A long, soft compression spring needs a core, or it will bow sideways. The core must also hold down the small sheet flag that the spring stands on.

Heights are from the flag's top:
- An M3 stud comes up through the flag to 4.7 mm; its full thread starts at 1.2 mm.
- The spring has an inside diameter of 6.4 mm and works between 108.5 and 48 mm long.
- On the spring lies a nylon washer, 5.3 mm bore and 1 mm thick. Above that is a bracket 2.3 mm thick with a 7 mm hole. Both move with the spring's upper end, and the core must never drop out of them.
- Nothing may rise above 140 mm.
- It is tightened from above, before the spring goes on. The yearly need is 400.

At its longest the spring, washer and bracket end 111.8 mm above the flag. I make the rod 113 mm long, so it still stands 1.2 mm out of the bracket there, and well under the ceiling.

The diameter is 5 mm. That leaves 0.7 mm all round inside the spring and 0.15 in the washer, which floats with the rod under the bracket. The bracket's hole stands 1 mm clear, so the rod does not rub on it.

It is turned from stainless 303 bar. The lower end has an M3 thread 6 mm deep, more than the stud's length, so the end face clamps the flag before the stud can bottom. A screwdriver slot 0.8 mm wide and 1.2 deep in the top lets the fitter tighten it. The top edge has a 0.5 mm chamfer, which leads the spring and the washer on.

The part in build123d (millimetres):

```python
"""Tail rod."""

import math
from build123d import *

Z = Vector(0, 0, 1)
PITCH = {2: 0.4, 2.5: 0.45, 3: 0.5, 4: 0.7}
TAP_DRILL = {2: 1.6, 2.5: 2.05, 3: 2.5, 4: 3.3}
DRILL_POINT = 118
CONE = math.tan(math.radians(90 - DRILL_POINT / 2))  # the slope of a drill's point
SPRING_ROD_D = 5
SPRING_ROD_TAP = 6
SCREWDRIVER_W, SCREWDRIVER_DEEP = 0.794, 1.2
ROD_STUD = 3
FOLLOWER_SPRING = dict(wire=0.55, outer=7.5, active_coils=62, free_length=176, fitted_length=98)  # 3 to 5.7 N; 355 to 675 MPa over the whole lift, for millions of strokes
TAIL_ROD_L = FOLLOWER_SPRING["fitted_length"] + 15


def outline(corners, plane=Plane.XY):
    """A sketch through corners (u, v) or (u, v, radius)."""
    with BuildSketch() as shape:
        Polygon(*[c[:2] for c in corners], align=None)
        for u, v, radius in (c for c in corners if len(c) > 2):
            fillet(shape.vertices().sort_by_distance((u, v, 0))[0], radius)
    return plane * shape.sketch


def box_corners(u0, u1, v0, v1):
    return [(u0, v0), (u1, v0), (u1, v1), (u0, v1)]


def turned(profile):
    """Revolves the profile (radius, z) about z."""
    revolve(outline(profile, Plane.XZ), Axis.Z)


def point_length(d):
    return d / 2 * CONE


def drilled(at, along, d, depth, lead=0.0, point=False):
    """A hole from at, with a 45 degree lead-in and the drill's point if asked."""
    mouth = [(d / 2 + lead, 0), (d / 2, lead)] if lead else [(d / 2, 0)]
    frame = Plane(at, z_dir=along)
    section = outline([(0, 0), *mouth, (d / 2, depth), (0, depth + point * point_length(d))], Plane(at, x_dir=frame.x_dir, z_dir=-frame.y_dir))
    revolve(section, Axis(at, along), mode=Mode.SUBTRACT)


def core_depth(m, depth):
    return round(depth + 2 * PITCH[m], 1)


def tapped(at, along, m, depth):
    """A blind tapped hole over its tap drill."""
    drilled(at, along, TAP_DRILL[m], core_depth(m, depth), point=True)
    drilled(at, along, m, depth)


def driver_slot(across, z, wide, deep):
    """A slot across the end at z; it runs down if `deep` is negative."""
    extrude(outline(box_corners(-wide / 2, wide / 2, -across, across), Plane.XY.offset(z)), deep, dir=Z, mode=Mode.SUBTRACT)


def spring_rod(length, m):
    """It guides a spring, and is a flag's nut."""
    turned([(0, 0), (SPRING_ROD_D / 2, 0), (SPRING_ROD_D / 2, length - 0.5), (SPRING_ROD_D / 2 - 0.5, length), (0, length)])
    tapped((0, 0, 0), Z, m, SPRING_ROD_TAP)
    driver_slot(SPRING_ROD_D, length, SCREWDRIVER_W, -SCREWDRIVER_DEEP)


with BuildPart() as rod:
    spring_rod(TAIL_ROD_L, ROD_STUD)

result = rod.part
```
